- Four legs join a steel roof plate, which carries a sweeper's handles and lid hinges, to four posts of the chassis.
- Heights are above the floor. Roof plate: underside at 780 mm, but it follows a moulded plastic body and may end up 6 mm higher or lower.
- Post: 30 mm square tube, top at 500 mm. It has M6 nuts at 445 and 480 mm, on its centre line, with heads 13 mm across.
- One leg also takes the pin of the lid's gas spring: M6 thread, 11 mm long, at 520 mm, with 50 N on it.
- Load: someone pushes the handles with 200 N; two legs on one side may take it, 100 N each, fore and aft at the roof plate.
- 2,400 a year, so one shape for all four places.

The height has to be set at assembly, so each screw gets a slot: 7 mm wide, 14 mm between its end centres. That allows 7 mm each way, against the 6 mm asked.

The leg is a 25 × 355 mm strip of 5 mm S235, laser-cut, with its top welded under the roof plate. It stands with its width fore and aft, the way the handles are pushed. At the upper slot, 300 mm below the roof, 100 N × 300 mm over a section modulus of 509 mm³ gives 59 MPa.

The M6 thread for the gas spring sits at 520 mm, above the post's end, so the long thread can stick out behind. Every leg has this hole, though only one uses it; that keeps all four alike. The lower corners are rounded to 8 mm.

CAD program (FreeCAD, mm):

```python
"""Roof leg, drawn lying flat: Y is the height above the floor. Slotted for the screws in its post; the front left one takes the gas spring's pin."""

import FreeCAD as App
import Part
from FreeCAD import Vector

TOP_Z = 791
BODY_WALL = 6
EYE_THREAD = 6
POSTS_X = (-270, -110)
LEG_W = 25
LEG_SCREWS_Z = (445, 480)
LEG_SLOT = 14
ROOF_T = 5
ROOF_Z = TOP_Z - BODY_WALL
STAY_PIN = (POSTS_X[1], 520)


def slot(y, length, width, height):
    """Upright slot around (0, y), length between the centres of its ends."""
    r = width / 2
    low, high = y - length / 2, y + length / 2
    wire = Part.Wire([
        Part.Arc(Vector(r, high, 0), Vector(0, high + r, 0), Vector(-r, high, 0)).toShape(),
        Part.LineSegment(Vector(-r, high, 0), Vector(-r, low, 0)).toShape(),
        Part.Arc(Vector(-r, low, 0), Vector(0, low - r, 0), Vector(r, low, 0)).toShape(),
        Part.LineSegment(Vector(r, low, 0), Vector(r, high, 0)).toShape(),
    ])
    return Part.Face(wire).extrude(Vector(0, 0, height))


bottom = LEG_SCREWS_Z[0] - 20
leg = Part.makeBox(LEG_W, ROOF_Z - ROOF_T - bottom, ROOF_T, Vector(-LEG_W / 2, bottom, 0))
corners = [e for e in leg.Edges
           if abs(e.CenterOfMass.z - ROOF_T / 2) < 1e-6 and abs(e.CenterOfMass.y - bottom) < 1e-6]
leg = leg.makeFillet(8, corners)

for z in LEG_SCREWS_Z:
    leg = leg.cut(slot(z, LEG_SLOT, 7, ROOF_T))
leg = leg.cut(Part.makeCylinder(EYE_THREAD / 2, ROOF_T, Vector(0, STAY_PIN[1], 0)))

result = leg
Part.show(result)
```
